- Service door for both sides of a machine cabinet. One door type should serve left and right.
- Datum: the door's middle, x toward the hinges, y along them, depth inward from the outer face.
- Doorway: 676 × 508 mm in a flush skin.
- Hinges: two leaves on the outer face, pin at x = 336.5. Each leaf has two M4 threads at x = 320.5, at y = ±190 ± 14, with screws from inside.
- Lock: quarter-turn body, 19 mm round with flats 16 mm apart, at x = −297. The flats keep it from turning.
- Seals: on one side a strip 3 mm thick standing 15.5 deep, on the other a ring 5 mm thick standing 15.0 deep. Each should be squeezed by about a third.
- M6 earth stud at (275, −130).
- Indoors, glue mist, frequent opening. 400 a year.

The seals decide the depth. With a rim that ends 16.5 mm behind the face, the thin strip is squeezed by 1.0 of 3 mm and the thick ring by 1.5 of 5 mm. One depth therefore suits both sides.

The door is a shallow pan of 1.5 mm steel with all four edges folded in. The rim presses the seal and keeps the large face from bowing between its two hinges and single lock. Laser cutting, a press brake and four short welds make it without special tools.

The pan's four corners are welded shut over the full 16.5 mm and ground flush, at the rim's end too, before the door is painted. Folding alone leaves each with a hole of 3 × 3 mm in the face, 4.5 mm deep, and below it a 0.2 mm slit where the folded edges lap. Glue mist would pass there into the hollow of the door and so get behind the ring, which guards the electrical compartment.

At 670 × 502 mm it leaves 3 mm all round in the doorway, which covers weld scatter and paint.

The hinge holes are symmetrical about the middle and the lock sits on the centre line. Turned through 180 degrees, the same door fits the opposite side.

The lock's hole is 19.3 mm round with flats 16.3 mm apart, so the body can't turn with the key. The earth stud is pressed into a 6 mm hole.

CAD program (CadQuery, mm):

```python
"""Door."""

import cadquery as cq

T = 1.5  # cabinet sheet, and its inner bend radius
BEND = 2 * T  # what a square bend takes from each outer face
CLEAR = {3: 3.4, 4: 4.5, 5: 5.5, 6: 6.6, 8: 9}
DOOR_L = 670
DOOR_H = 502
DOOR_D = 16.5
DOOR_GAP = 3
HINGE_Z = 190
HINGE_HOLES = (16, 14)
HINGE_X = DOOR_L / 2 + DOOR_GAP / 2
LOCK_X, LOCK_D, LOCK_FLATS = -297, 19, 16
DOOR_EARTH = (275, -130)


def pan(length, width, depth):
    """A sheet with its face at z = 0 and four sides folded down, welded shut at the corners."""
    outside = (
        cq.Workplane("XY")
        .rect(length, width)
        .extrude(-depth)
        .edges(">Z")
        .fillet(BEND)
    )
    inside = (
        cq.Workplane("XY", origin=(0, 0, -T))
        .rect(length - 2 * T, width - 2 * T)
        .extrude(T - depth)
        .edges(">Z")
        .fillet(T)
    )
    return outside.cut(inside.cut(corner_welds(length, width)))


def corner_welds(length, width):
    """They fill the pan's corners between the bends."""
    return (
        cq.Workplane("XY")
        .rarray(length - BEND, width - BEND, 2, 2)
        .rect(BEND, BEND)
        .extrude(-BEND - T)
    )


# cam lock cut-out 19 x 16
lock = (
    cq.Sketch()
    .circle(LOCK_D / 2 + 0.15)
    .rect(2 * LOCK_D, LOCK_FLATS + 0.3, mode="i")
)
hinge_spots = [
    (HINGE_X - HINGE_HOLES[0], hinge + y)
    for hinge in (-HINGE_Z, HINGE_Z)
    for y in (-HINGE_HOLES[1], HINGE_HOLES[1])
]

door = (
    pan(DOOR_L, DOOR_H, DOOR_D)
    .cut(cq.Workplane("XY", origin=(LOCK_X, 0, 0)).placeSketch(lock).extrude(-T))
    .cut(cq.Workplane("XY").pushPoints([DOOR_EARTH]).circle(6 / 2).extrude(-T))
    .cut(cq.Workplane("XY").pushPoints(hinge_spots).circle(CLEAR[4] / 2).extrude(-T))
)

result = door
```
